On our welding cart a swivelling column stands on the steel deck, near the edge. We need the piece that lies between the column's housing and the deck, and that also backs the rail at the deck's edge on which the jack lifts.

Take the column's axis as datum. The housing has a 70 mm barrel going down through the deck and a 150 mm flange with four M8 screws on a 132 mm circle, at 45 degrees. These screws run on into a thick pad under the deck, which takes most of the column's 200 N m. The edge rail's back face is 160 mm outboard. Two 8 mm gussets against it stand 169 and 301 mm behind the axis and reach 100 mm inboard. The deck has M10 nuts 138 and 332 mm behind the axis, at 43 mm outboard and 19 mm inboard. The jack lifts with about 2 kN, 162 mm outside the rail's back. It lives outdoors; 12 a year.

Everything here lies on one flat deck, so a single flat plate does both jobs: 6 mm S235, laser-cut, tapped and, once the gussets are welded on, zinc-plated.

Under the column it ends in a 164 mm disc, 7 mm wider than the flange all round, with a 70.5 mm hole for the barrel and four 9 mm holes. The pad below carries the column's moment, so the plate is clamped there rather than bent, and 6 mm is enough.

A 72 mm wide arm joins the disc to the main field, which is 236 mm wide and takes the four M10 bolts in 11 mm holes. Toward the rail the field flares to 306 mm, and both gussets stand well inside it.

The jack's moment is 2,000 × 0.162 = 324 N m. Part of it presses the rail's upper half against the gussets, and their welds pass that on to the four bolts. Four more M10 threads lie between the bolts.

The model, in build123d:

```python
"""Base plate. Runs from the side rail's back, and necks out into an arm on whose round end the column stands.

The origin is the cart's middle, not the column's axis, which stands at x 245, y -700. x runs forward, y inboard from the rail, z up from the deck.
"""

import math
from build123d import *

NEAR_Y = -860
BASE_X, BASE_Y, BASE_T, BASE_W, BASE_BOLTS, BASE_THREADS = 10, -712, 6, 236, (97, 31), (35, 31)
BASE_BACK, BASE_CORNER, BASE_WAIST, BASE_FLARE, BASE_ARM_W, BASE_PAD_D = -638, 28, -765, 35, 72, 164
COLUMN_X = 245
COLUMN_Y = -700
BARREL_D = 70
HOUSING_BOLT_R = 66
CUT, SIDES = Mode.SUBTRACT, (1, -1)


def polar(r, angle):
    return r * math.cos(math.radians(angle)), r * math.sin(math.radians(angle))


def corners(x, y):
    return [(i * x, j * y) for i in SIDES for j in SIDES]


def outline(points, r=0):
    """A face through (x, y) or (x, y, corner radius) points."""
    if sum(a[0] * b[1] - a[1] * b[0] for a, b in zip(points, [*points[1:], points[0]])) < 0:
        points = points[::-1]
    face = Face(Wire.make_polygon([p[:2] for p in points]))
    for x, y, *own in points:
        if radius := own[0] if own else r:
            face = face.fillet_2d(radius, [min(face.vertices(), key=lambda v: math.hypot(v.X - x, v.Y - y))])
    return face


def holes(d, points):
    """Round holes in the sketch at hand."""
    with Locations(*points):
        Circle(d / 2, mode=CUT)


BASE_SCREWS = [(BASE_X + x, BASE_Y + y) for x, y in corners(*BASE_BOLTS)]
HOUSING_SCREWS = [(COLUMN_X + x, COLUMN_Y + y) for x, y in corners(*polar(HOUSING_BOLT_R, 45))]

rear, front, flare, arm = BASE_X - BASE_W / 2, BASE_X + BASE_W / 2, BASE_WAIST - BASE_FLARE, BASE_BACK - BASE_ARM_W
with BuildPart() as plate:
    with BuildSketch():
        add(outline([(rear - BASE_FLARE, NEAR_Y, 3), (front + BASE_FLARE, NEAR_Y, 3), (front + BASE_FLARE, flare), (front, BASE_WAIST), (front, arm, 20), (COLUMN_X, arm, 0),
                     (COLUMN_X, BASE_BACK, 0), (rear + BASE_CORNER, BASE_BACK), (rear, BASE_BACK - BASE_CORNER), (rear, BASE_WAIST), (rear - BASE_FLARE, flare)], 12))
        with Locations((COLUMN_X, COLUMN_Y)):
            Circle(BASE_PAD_D / 2)
        holes(BARREL_D + 0.5, [(COLUMN_X, COLUMN_Y)])
        holes(9, HOUSING_SCREWS)
        holes(11, BASE_SCREWS)
        holes(10, [(BASE_X + x, BASE_Y + y) for x, y in corners(*BASE_THREADS)])
    extrude(amount=BASE_T)

result = plate.part
```
